This lever opens and shuts a toy dinosaur's jaw. Datum: hip axis at the toy's middle; x to the toy's left, y rearward, z up.

It rocks on a fixed post, 6.5 mm across, at (y, z) = (-41.6, 24). An eccentric drives it: 11 across, turning about (-14.6, 24) with a throw of 2. In the trunk it has the space on the toy's right between a case at x -9.2 and gears at -13.1; on the post, an arm's sleeve begins at -12.8.

The jaw hinges at (-66, 51) and drops by its own weight. Its flat underside, x ±13.5 and y -99 to -79, must be held at z 46.5 when shut, about 25 mm ahead of the hinge. Behind the flat the jaw has no floor. It should then fall by about 15 degrees; stops end its travel at 16. The head turns 10 degrees each way about an upright axis at y -50, and the jaw with it.

Children will pull the jaw open at any moment, and that must not break the lever. 100,000 a year.

Sliding on a post, an eccentric and the jaw calls for acetal, moulded flat at 2.9 mm thick to run between case and gears.

Behind the post an open fork, 11.25 wide, straddles the eccentric. A throw of 2 at 27 mm rocks the lever 4.2 degrees each way. In front, a rounded nose 3.8 across sits at (-91, 44.6), so its top is at 46.5. It moves about 7.5 mm, enough for the jaw's fall.

Under the head the arm steps 7.5 mm toward the middle. When the head turns, the jaw shifts about 7 mm sideways at the nose. At x -11 the nose would run off the 13.5 mm flat; at x -3.5 it stays on.

The arm under the jaw is only about 3.2 mm high. If a child pulls the jaw open, the nose is pushed down about 7 mm until the jaw's stops meet. Over some 34 mm that is 3 x 6.9 x 1.6 / 34² = 2.9 % strain, so the arm springs back.

The model, in FreeCAD:

```python
"""Jaw lever."""

import math
import FreeCAD as App
import Part
from FreeCAD import Vector


def polar(at, radius, degrees):
    return at[0] + radius * math.cos(math.radians(degrees)), at[1] + radius * math.sin(math.radians(degrees))


def bearing(a, b):
    return math.degrees(math.atan2(b[1] - a[1], b[0] - a[0]))


def spine(u, w):
    """A point along (u) and above (w) the leaning trunk's seam, as (y, z) from the hip."""
    return polar(polar((0, 0), u, -LEAN), w, 90 - LEAN)


def both(half):
    """A half outline and its mirror image; corners are (a, b) or (a, b, radius)."""
    return half + [(-p[0], *p[1:]) for p in reversed(half) if p[0]]


def turned(corners, angle, at=(0, 0)):
    return [(*polar(polar(at, p[0], angle), p[1], angle + 90), *p[2:]) for p in corners]


PLAY = 0.25
LEAN = 30
SHOULDER_U = -48
SHOULDER = spine(SHOULDER_U, 0)
CAM_REACH = 27
CAM = (SHOULDER[0] + CAM_REACH, SHOULDER[1])
ROD_X = (9.6, 12.5)
CAM_THROW = 2
CAM_D = 11
SHOULDER_POST = (6.5, 39.5)
JAW_LEVER = [(-44, 28), (-49.2, 39, 6), (-54.5, 48.2, 5), (-64, 48.2, 10), (-79, 45.8, 20), (-90, 45.4), (-90, 42.8), (-79, 42.6, 20), (-64, 44.9, 10),
             (-57, 44.9, 2), (-53.4, 38.5, 6), (-46.3, 22.5)]
LEVER_NOSE, LEVER_NOSE_D, LEVER_JOG = (-91, 44.6), 3.8, (-58, -70, 7.5)


def SIDE(y, z, x):
    return Vector(x, y, z)


def PLAN(x, y, z):
    return Vector(x, y, z)


def outline(view, height, corners):
    """A closed wire of lines and corner arcs."""
    ring, edges, spans = [view(*p[:2], height) for p in corners], [], []
    for k, p in enumerate(corners):
        here, a, b = ring[k], ring[k - 1] - ring[k], ring[(k + 1) % len(ring)] - ring[k]
        if p[2:] and p[2]:
            half = a.getAngle(b) / 2
            leg = min(p[2] / math.tan(half), 0.47 * a.Length, 0.47 * b.Length)
            a.normalize()
            b.normalize()
            middle = a + b
            middle.normalize()
            crown = here + middle * (leg * (1 - math.sin(half)) / math.cos(half))
            spans.append((here + a * leg, crown, here + b * leg))
        else:
            spans.append((here,))
    for span, after in zip(spans, spans[1:] + spans[:1]):
        if len(span) == 3:
            edges.append(Part.Arc(*span).toShape())
        edges.append(Part.LineSegment(span[-1], after[0]).toShape())
    return Part.Wire(edges)


def pad(view, corners, start, end):
    """A straight extrusion from start to end."""
    return Part.Face(outline(view, start, corners)).extrude(view(0, 0, end - start))


def peg(view, at, d, start, end):
    """A pin or hole, d across, from start to end."""
    return Part.makeCylinder(d / 2, end - start, view(*at, start), view(0, 0, 1))


CAM_LOW = (CAM[0], CAM[1] - CAM_THROW)  # the eccentric's centre while the jaw is shut


def lever_plan(inner, outer):
    """The jaw lever seen from above: it steps toward the middle under the jaw."""
    start, end, step = LEVER_JOG
    return pad(PLAN, [(-inner, 20), (-inner, start), (step - inner, end), (step - inner, -130), (step - outer, -130), (step - outer, end), (-outer, start),
                      (-outer, 20)], -20, 80)


way, reach, half = bearing(SHOULDER, CAM_LOW), math.dist(SHOULDER, CAM_LOW), (CAM_D + PLAY) / 2
fork = both([(4, 0), (half + 2.4, reach - half - 4, 3), (half + 2.4, reach + 4.5, 1), (half, reach + 4.5, 0.5),
             (half, reach - half - CAM_THROW - 0.4, half - 0.5)])

lever = pad(SIDE, JAW_LEVER, -20, 0).multiFuse([
    pad(SIDE, turned(fork, way - 90, SHOULDER), -20, 0),
    peg(SIDE, SHOULDER, 11, -20, 0),
    peg(SIDE, LEVER_NOSE, LEVER_NOSE_D, -20, 0),
]).removeSplitter()
lever = lever.common(lever_plan(*ROD_X))
lever = lever.cut(peg(SIDE, SHOULDER, SHOULDER_POST[0] + 0.15, -20, 0))

result = lever.removeSplitter()
Part.show(result)
```
